- Job: closes one half of a cart's cabinet, carries its side door and lets in about 350 m³/h of cooling air low down.
- Datum: x from the nose, y from the centreline, z from the floor.
- Deck top z 190; M5 screws come up through it at y 219, x 380, 660, 790 and 995. Their nuts cannot be reached.
- Frame posts: x 301 to 331 and 709 to 739, outer faces y 233.5.
- Top plate: edge y 233, rear x 1,178, rear corners R128, top z 1,098.
- Nose door: up to x 167, z 802; to open, it is first pushed 3 mm to the rear. Above it a lid rises from x 0, z 828, 30° from upright, and meets the top in R140.
- Side door: 279 x 729, middle x 882.5, z 627.5, about 2.4 kg.
- M8 bolts pass at x 316, z 918 and 994; M6 bolts through the rear at y 16, z 300 and 980.
- The other half meets it at y 0.
- 300 a year.

One sheet wraps nose, side and rear, so the only joints with the other half lie on the centreline. Its blank is about 1.54 x 0.93 m. DC01, 1.5 mm thick, rolls cleanly to the R130 outer corners and takes welded hinges. Laser, rolls and press brake need no tools of their own at 300 a year.

The lower edge stops 3 mm above the deck. Two inward flanges, 28 mm wide, rest on the deck and have 6.4 mm holes for pressed-in M5 nuts, because nobody can hold a nut there.

The door opening is 283 x 733 mm, which leaves a 2 mm seam all round. The front is cut away for the nose door, and the upper edge follows the sloping lid.

Air enters through 90 slots of 36 x 6 mm. The front post covers half of each of the ten foremost. The 177 cm² left open pass 350 m³/h at about 5.5 m/s, and 6 mm keeps fingers out. Holes for the M8 bolts are 10 mm, so the frame and not the sheet locates them. Edges are broken by 0.3 mm.

CAD program (FreeCAD, mm):

```python
"""Near skin. It lies at negative y; the brief gives y as plain distances from the centreline."""

import FreeCAD as App
import Part
from FreeCAD import Vector
from math import cos, radians, sin, sqrt, tan

LENGTH, WIDTH, CORNER, DECK_Z, TOP_Z, SKIN = 1180, 470, 130, 190, 1098, 1.5
NOSE_Z = 828
NOSE_SLOPE = 30
NOSE_R = 140
NOSE_DOOR_X = 170
NOSE_DOOR_Z = 803
DOOR_X, DOOR_Z, GAP, SKIN_FOOT = (742, 1023), (262, 993), 2, 3
VENT_AT, VENT_PITCH, VENT_COUNT, VENT_L, VENT_W = (495, 345), (48.5, 17.8), (9, 10), 36, 6
HUB_AT = (316, 956)
HUB_BOLTS = 38
REAR_BOLTS = [(y, z) for y in (-16, 16) for z in (300, 980)]
SKIN_FLANGES = ((345, 695), (755, 1030))
SKIN_SCREW_X = (380, 660, 790, 995)
SKIN_SCREW_Y = 219
EDGE_BREAK = 0.3  # sheets too large to tumble pass a deburring brush after the laser; it rounds their cut edges, most of which are drawn chamfered
HALF = WIDTH / 2
DOOR_MIDDLE = (sum(DOOR_X) / 2, sum(DOOR_Z) / 2)
NOSE_KNEE = (TOP_Z - NOSE_Z) * tan(radians(NOSE_SLOPE))  # where slope and top would meet
NOSE_TANGENT = NOSE_R * tan(radians(90 - NOSE_SLOPE) / 2)
SLOPE_LENGTH = (TOP_Z - NOSE_Z) / cos(radians(NOSE_SLOPE)) - NOSE_TANGENT
CLEAR = {2.5: 2.9, 3: 3.4, 4: 4.5, 5: 5.5, 6: 6.6, 8: 9}


def outline(points, plane):
    """A closed polygon; a third number rounds that corner."""
    corners = []
    for k, p in enumerate(points):
        at = Vector(p[0], p[1], 0)
        if len(p) == 3:
            before, after = points[k - 1], points[(k + 1) % len(points)]
            back = (Vector(before[0], before[1], 0) - at).normalize()
            ahead = (Vector(after[0], after[1], 0) - at).normalize()
            half = back.getAngle(ahead) / 2
            middle = (back + ahead).normalize()
            reach = p[2] / tan(half)
            corner = [at + back * reach, at + middle * (p[2] / sin(half) - p[2]), at + ahead * reach]
        else:
            corner = [at]
        corners.append([plane.multVec(v) for v in corner])
    edges = []
    for corner, following in zip(corners, corners[1:] + corners[:1]):
        if len(corner) == 3:
            edges.append(Part.Arc(*corner).toShape())
        edges.append(Part.LineSegment(corner[-1], following[0]).toShape())
    return Part.Face(Part.Wire(edges))


def folded(points, t, radius, plane):
    """The section of a bent sheet: points run along one face, the metal lies to their left; radius is each bend's inside."""
    at = [Vector(p[0], p[1], 0) for p in points]
    ways = [(b - a).normalize() for a, b in zip(at, at[1:])]
    left = [Vector(-w.y, w.x, 0) for w in ways]
    start, end = at[0] + left[0] * t, at[-1] + left[-1] * t
    near, far = [points[0]], [(start.x, start.y)]
    for k in range(len(points) - 2):
        turns_left = ways[k].cross(ways[k + 1]).z > 0
        inner = at[k + 1] + (left[k] + left[k + 1]) * (t / (1 + left[k].dot(left[k + 1])))
        near.append((at[k + 1].x, at[k + 1].y, radius + t * turns_left))
        far.append((inner.x, inner.y, radius + t * (not turns_left)))
    return outline(near + [points[-1], (end.x, end.y)] + far[::-1], plane)


def cut_edges(part, t):
    """The edges where a sheet's two faces meet its cuts."""
    sides = {}
    for f in part.Faces:
        if 2 * f.Area > t * sum(e.Length for e in f.Edges):
            for e in f.Edges:
                sides[e.hashCode()] = sides.get(e.hashCode(), 0) + 1
    return [e for e in part.Edges if sides.get(e.hashCode(), 0) == 1]


def rims(part, middle, length, height):
    """The edges, on both faces of the near side, of the openings within a rectangle."""
    return [
        e for e in part.Edges
        if abs(e.CenterOfMass.x - middle[0]) < length / 2
        and abs(e.CenterOfMass.z - middle[1]) < height / 2
        and e.BoundBox.YLength < SKIN / 2
    ]


def nose_height(x):
    """The top edge of the cabinet, x behind its nose."""
    start = NOSE_KNEE + NOSE_TANGENT
    if x <= SLOPE_LENGTH * sin(radians(NOSE_SLOPE)):
        return NOSE_Z + x / tan(radians(NOSE_SLOPE))
    return TOP_Z - NOSE_R + sqrt(NOSE_R ** 2 - max(start - x, 0) ** 2)


def above_nose():
    """What is cut off the near corner of a sheet that runs round the nose, square to the sheet."""
    wires = []
    for a in range(0, 91, 5):
        out = Vector(-cos(radians(a)), -sin(radians(a)), 0)
        low = nose_height(CORNER - CORNER * cos(radians(a)))
        corners = [(CORNER - 10, low), (CORNER + 10, low), (CORNER + 10, TOP_Z + 20), (CORNER - 10, TOP_Z + 20)]
        points = [Vector(CORNER, CORNER - HALF, z) + out * r for r, z in corners]
        wires.append(Part.makePolygon(points + points[:1]))
    return Part.makeLoft(wires, True, False, False, 8)


NEAR_SIDE = App.Placement(Vector(0, -HALF, 0), App.Rotation(Vector(1, 0, 0), 90))


def skin_blank():
    """What both skins share, drawn as the near one. No stock sheet goes all round, so they meet in a joint at nose and rear"""
    low, start = DECK_Z + SKIN_FOOT, NOSE_KNEE + NOSE_TANGENT
    section = folded([(0, -0.25), (0, -HALF), (LENGTH, -HALF), (LENGTH, -0.25)], SKIN, CORNER - SKIN, App.Placement(Vector(0, 0, low), App.Rotation()))
    part = section.extrude(Vector(0, 0, TOP_Z - low))
    part = part.cut(Part.makeBox(NOSE_DOOR_X + 1 + GAP / 2, WIDTH, NOSE_DOOR_Z + GAP / 2 - low, Vector(-1, -HALF - 1, low)))
    part = part.cut(Part.makeBox(10, HALF, TOP_Z, Vector(-5, CORNER - HALF, NOSE_Z)))
    part = part.cut(above_nose())

    middle = (CORNER + start) / 2
    a = Vector(CORNER, -HALF, nose_height(CORNER))
    b = Vector(start, -HALF, TOP_Z)
    arc = Part.Arc(a, Vector(middle, -HALF, nose_height(middle)), b).toShape()
    rest = Part.makePolygon([b, Vector(start, -HALF, TOP_Z + 20), Vector(CORNER, -HALF, TOP_Z + 20), a])
    part = part.cut(Part.Face(Part.Wire([arc] + rest.Edges)).extrude(Vector(0, SKIN, 0)))
    part = part.makeFillet(EDGE_BREAK, cut_edges(part, SKIN))

    # round holes lie under a screw, nut or gland, and are drawn square
    r, reach = VENT_W / 2, (VENT_L - VENT_W) / 2
    slot = Part.Face(Part.Wire([
        Part.LineSegment(Vector(-reach, 0, -r), Vector(reach, 0, -r)).toShape(),
        Part.Arc(Vector(reach, 0, -r), Vector(reach + r, 0, 0), Vector(reach, 0, r)).toShape(),
        Part.LineSegment(Vector(reach, 0, r), Vector(-reach, 0, r)).toShape(),
        Part.Arc(Vector(-reach, 0, r), Vector(-reach - r, 0, 0), Vector(-reach, 0, -r)).toShape(),
    ])).extrude(Vector(0, SKIN, 0))
    openings = []
    for i in range(VENT_COUNT[0]):
        for j in range(VENT_COUNT[1]):
            x = VENT_AT[0] + (i - (VENT_COUNT[0] - 1) / 2) * VENT_PITCH[0]
            z = VENT_AT[1] + (j - (VENT_COUNT[1] - 1) / 2) * VENT_PITCH[1]
            openings.append(slot.translated(Vector(x, -HALF, z)))
    for s in (-1, 1):
        openings.append(Part.makeCylinder(CLEAR[8] / 2 + 0.5, SKIN + 2, Vector(HUB_AT[0], -HALF - 1, HUB_AT[1] + s * HUB_BOLTS), Vector(0, 1, 0)))
    part = part.cut(openings)
    part = part.makeChamfer(EDGE_BREAK, rims(part, VENT_AT, VENT_PITCH[0] * VENT_COUNT[0], VENT_PITCH[1] * VENT_COUNT[1]))

    flanges = []
    for x0, x1 in SKIN_FLANGES:
        plane = App.Placement(Vector(x0, 0, 0), App.Rotation(Vector(1, 1, 1), 120))  # drawn in y and z
        flange = folded([(-HALF, low + 5), (-HALF, DECK_Z), (28 - HALF, DECK_Z)], SKIN, SKIN, plane).extrude(Vector(x1 - x0, 0, 0))
        flanges.append(flange.makeChamfer(EDGE_BREAK, cut_edges(flange, SKIN)))
    part = part.fuse(flanges).removeSplitter()

    holes = [Part.makeCylinder(3.2, SKIN + 2, Vector(x, -SKIN_SCREW_Y, DECK_Z - 1)) for x in SKIN_SCREW_X]
    holes += [Part.makeCylinder(4, SKIN + 2, Vector(LENGTH - SKIN - 1, y, z), Vector(1, 0, 0)) for y, z in REAR_BOLTS if y < 0]
    return part.cut(holes)


part = skin_blank()
x0, x1 = DOOR_X[0] - GAP / 2, DOOR_X[1] + GAP / 2
z0, z1 = DOOR_Z[0] - GAP / 2, DOOR_Z[1] + GAP / 2
door = outline([(x0, z0, 3), (x1, z0, 3), (x1, z1, 3), (x0, z1, 3)], NEAR_SIDE)
part = part.cut(door.extrude(Vector(0, SKIN, 0)))
part = part.makeChamfer(EDGE_BREAK, rims(part, DOOR_MIDDLE, x1 - x0 + 2, z1 - z0 + 2))

result = part
Part.show(result)
```
